One of these stands on each side of a 185 kg tracked mower and ties all wheels of a track to the chassis; 600 are needed a year. In mm, y astern and z up from the ground, it takes an M12 idler axle at z 237, adjustable from y -281 to -231, M12 roller axles at (-130, 103), (68, 103), (365, 103) and (525, 90), and a gearbox at (633, 228) with a 70 spigot and four M8 on a 100 circle at 45 degrees; its inner face meets 50 x 25 flat-lying tubes centred at (420, 282.5) and (535, 282.5), a 30 square tube tilted 20 degrees at (-205.5, 282), and a 20 x 30 tensioner block at (-180, 237). The track's inside runs 95 from the idler axle, 98 from the gearbox axis, and 77 and 64 from the first and last roller axles; the wheels' mid-plane lies 42 outboard of the outer face, where the idler pulls astern with up to 2.5 kN, in mud.

Every interface lies in one plane, so a flat plate does the job, and without handed features it serves both sides. I laser-cut it from S355, with all holes in the same pass, and weld the tubes and the block to it.

The load that sets the thickness is sideways bending. With 8 mm plate the idler's 2.5 kN acts 46 mm from mid-plane and gives 115 N m. At the slot 119 mm of height remain, a modulus of 1,270 mm³, so the stress is about 91 MPa.

The idler gets a slot 13 wide with 50 between its end centres; the rollers get 13 mm holes. The gearbox sits in a 70.5 mm bore, which locates it, with four 9 mm holes.

The outline stays inside the track's path, from y -312 to 706. Between the ends its top drops to z 200 to 240, which saves weight. At the rear a tongue runs forward to y 386 to back the front tube.

The model, in build123d:

```python
"""Track frame."""

from math import acos, sin, tan
from build123d import *

CLEARANCE = {3: 3.4, 4: 4.5, 5: 5.5, 6: 6.6, 8: 9, 10: 11, 12: 13}  # holes for screws
TREAD_H = 16
CARCASS = 10
RAIL_H = 14
IDLER = (-266, 237)
SPROCKET = (633, 228)
ROLLER_R = 63
TAIL_R = 50
RAIL_Z = TREAD_H + CARCASS + RAIL_H
TAIL = (525, RAIL_Z + TAIL_R)  # 20 clear of the sprocket's teeth, so that gravel passes
ROLLERS = [(y, RAIL_Z + ROLLER_R) for y in (-130, 68, 365)] + [TAIL]
FRAME_T = 8
FRAME_WAIST = 200
FRAME_WEB = 240
IDLER_TRAVEL = (-15, 35)  # ahead to tension the track, astern to get it over the wheels
REDUCER_SPIGOT = 70
REDUCER_PCD = 100


def rounded(corners, close=False):
    """A wire through corners (u, v) or (u, v, radius)."""
    points, stops = [Vector(c[0], c[1]) for c in corners], []
    for k, (corner, p) in enumerate(zip(corners, points)):
        if len(corner) == 2:
            stops.append([p])
            continue
        a, b = (points[k - 1] - p).normalized(), (points[(k + 1) % len(points)] - p).normalized()
        half, r = acos(a.dot(b)) / 2, corner[2]
        stops.append([p + a * (r / tan(half)), p + (a + b).normalized() * (r / sin(half) - r), p + b * (r / tan(half))])
    edges = []
    for k, stop in enumerate(stops):
        if len(stop) == 3:
            edges.append(Edge.make_three_point_arc(*stop))
        if close or k < len(stops) - 1:
            edges.append(Edge.make_line(stop[-1], stops[(k + 1) % len(stops)][0]))
    return Wire(edges)


def outline(*corners):
    """A face with these corners, some of them rounded."""
    face = Face(rounded(corners, close=True))
    return face if face.normal_at().Z > 0 else -face


with BuildPart() as part:
    with BuildSketch(Plane.YZ):
        add(outline((-312, 282, 44), (-312, 200, 30), (-285, 150, 20), (-195, 150, 12), (-168, 70, 20), (560, 70, 30), (706, 186, 40), (706, 300, 60), (386, 300, 8),
                    (386, 260, 8), (470, 245, 10), (470, FRAME_WAIST, 10), (290, FRAME_WAIST, 30), (240, FRAME_WEB, 30), (-90, FRAME_WEB, 12), (-105, FRAME_WAIST, 12),
                    (-160, FRAME_WAIST, 12), (-160, 310, 10), (-232, 310, 10), (-250, 282, 10)))
        with Locations((IDLER[0] + sum(IDLER_TRAVEL) / 2, IDLER[1])):
            SlotCenterToCenter(IDLER_TRAVEL[1] - IDLER_TRAVEL[0], CLEARANCE[12], mode=Mode.SUBTRACT)
        with Locations(*ROLLERS):
            Circle(CLEARANCE[12] / 2, mode=Mode.SUBTRACT)
        with Locations(SPROCKET):
            Circle(REDUCER_SPIGOT / 2 + 0.25, mode=Mode.SUBTRACT)
            with PolarLocations(REDUCER_PCD / 2, 4, 45):
                Circle(CLEARANCE[8] / 2, mode=Mode.SUBTRACT)
    extrude(amount=FRAME_T / 2, both=True)

result = part.part
```
